Design the floor and side walls of the sprayer's electronics compartment, 20 a year. Measure x forward from the rocker pivots, y left from the middle, z up from the ground, in mm.

The tub is welded onto frame tubes whose tops lie at z 475. End walls meet it at x −425 and 133.5, and the deck's underside is at z 618.5. Posts and arch stays touch its sides at y ±292.5.

A battery 340 × 238, centred at x −205, lifts out through the floor. Its clamp takes M5 screws at (−205, ±162). About 5 kg of electronics stands on M5 mounts at x −336 and 42, y ±238.

Through the floor pass M25 sockets at (−170, ±270) and a 25 mm grommet at (100, −8). Both sides take M5 studs at x −370 and 25, z 495 and 590, and a 25 mm grommet at (95, 585). The right side takes a 14 mm grommet at (−233, 538).

It lives outdoors, near spray.

The end walls and deck belong to a neighbour, so this piece needs only a floor and two sides. One sheet of 1.5 mm DC01, laser-cut and folded twice into a U, gives all three without a corner seam. DC01 folds cleanly, welds to the frame and takes powder coat.

The U is 585 mm wide outside and 558.5 mm long, so it fills the space between the end walls. Its sides end at z 618.5, where the deck rests.

The floor opening runs from x −386 to 25 and is 244 mm wide, which leaves the battery 3 mm on each side. Its corners have a 4 mm radius.

A 1.5 mm floor is too thin for useful M5 threads, so the six screw points are 6.4 mm holes for clinch nuts. The socket holes are 25.3 mm, and the panel studs get 5.5 mm. Every hole is cut in the flat blank, before folding.

The model, in CadQuery:

```python
"""Body tub. Floor and side walls."""

import cadquery as cq

SIDES = (1, -1)  # left, right
SKIN = 1.5
CLEAR = {3: 3.4, 4: 4.5, 5: 5.5, 6: 6.6, 8: 9, 10: 10.5}  # clearance holes
CLINCH = {4: (5.4, 7.9, 2), 5: (6.4, 8.7, 2), 6: (8.7, 11, 4)}  # shank, body, height
LOOM_HOLE, LEAD_HOLE = 25, 14  # for grommets
BODY_REAR = -426.5
BODY_FRONT = 135
BODY_Y = 292.5
FLOOR_Z = 475
DECK_Z = 620
WELL = (-386, 25, 122)
PANEL_STUDS = [(x, z) for x in (-370, 25) for z in (495, 590)]
GAUGE_AT = (-233, 538)
PUMP_LOOM = (100, -8, 380)
MOTOR_SOCKET = (-170, 270)
ARCH_REAR = 55
ARCH_X = (ARCH_REAR + BODY_FRONT) / 2
STAY_Z = 585
BATTERY_X = -205
CLAMP_Y = 162
MOUNTS = [(x, s * 238) for x in (-336, 42) for s in SIDES]


def trough(rear, front, half, bottom, top, radius):
    """A block with its two lower long edges rounded."""
    return (
        cq.Workplane("XY", origin=((rear + front) / 2, 0, bottom))
        .box(front - rear, 2 * half, top - bottom, centered=(True, True, False))
        .edges("|X and <Z")
        .fillet(radius)
    )


FLOOR_NUTS = MOUNTS + [(BATTERY_X, s * CLAMP_Y) for s in SIDES]
MOTOR_HOLES_AT = [(MOTOR_SOCKET[0], s * MOTOR_SOCKET[1]) for s in SIDES]

rear, front, top = BODY_REAR + SKIN, BODY_FRONT - SKIN, DECK_Z - SKIN

# folded sheet, bent with an inside radius of SKIN
tub = trough(rear, front, BODY_Y, FLOOR_Z, top, 2 * SKIN).cut(
    trough(rear, front, BODY_Y - SKIN, FLOOR_Z + SKIN, top, SKIN)
)
tub = tub.edges("|Y and >Z").fillet(SKIN + 0.5)

well_rear, well_front, well_half = WELL
well = (
    cq.Workplane("XY", origin=((well_rear + well_front) / 2, 0, FLOOR_Z))
    .rect(well_front - well_rear, 2 * well_half)
    .extrude(SKIN, both=True)
    .edges("|Z")
    .fillet(4)
)

floor_holes = (
    cq.Workplane("XY", origin=(0, 0, FLOOR_Z))
    .pushPoints(FLOOR_NUTS)
    .circle(CLINCH[5][0] / 2)
    .pushPoints([PUMP_LOOM[:2]])
    .circle(LOOM_HOLE / 2)
    .pushPoints(MOTOR_HOLES_AT)
    .circle(LOOM_HOLE / 2 + 0.15)
    .extrude(SKIN)
)

wall_holes = (
    cq.Workplane("XZ")
    .pushPoints(PANEL_STUDS)
    .circle(CLEAR[5] / 2)
    .pushPoints([(ARCH_X, STAY_Z)])
    .circle(LOOM_HOLE / 2)
    .extrude(BODY_Y, both=True)
)

gauge_hole = cq.Workplane("XZ").pushPoints([GAUGE_AT]).circle(LEAD_HOLE / 2).extrude(BODY_Y)

result = tub.cut(well).cut(floor_holes).cut(wall_holes).cut(gauge_hole)
```
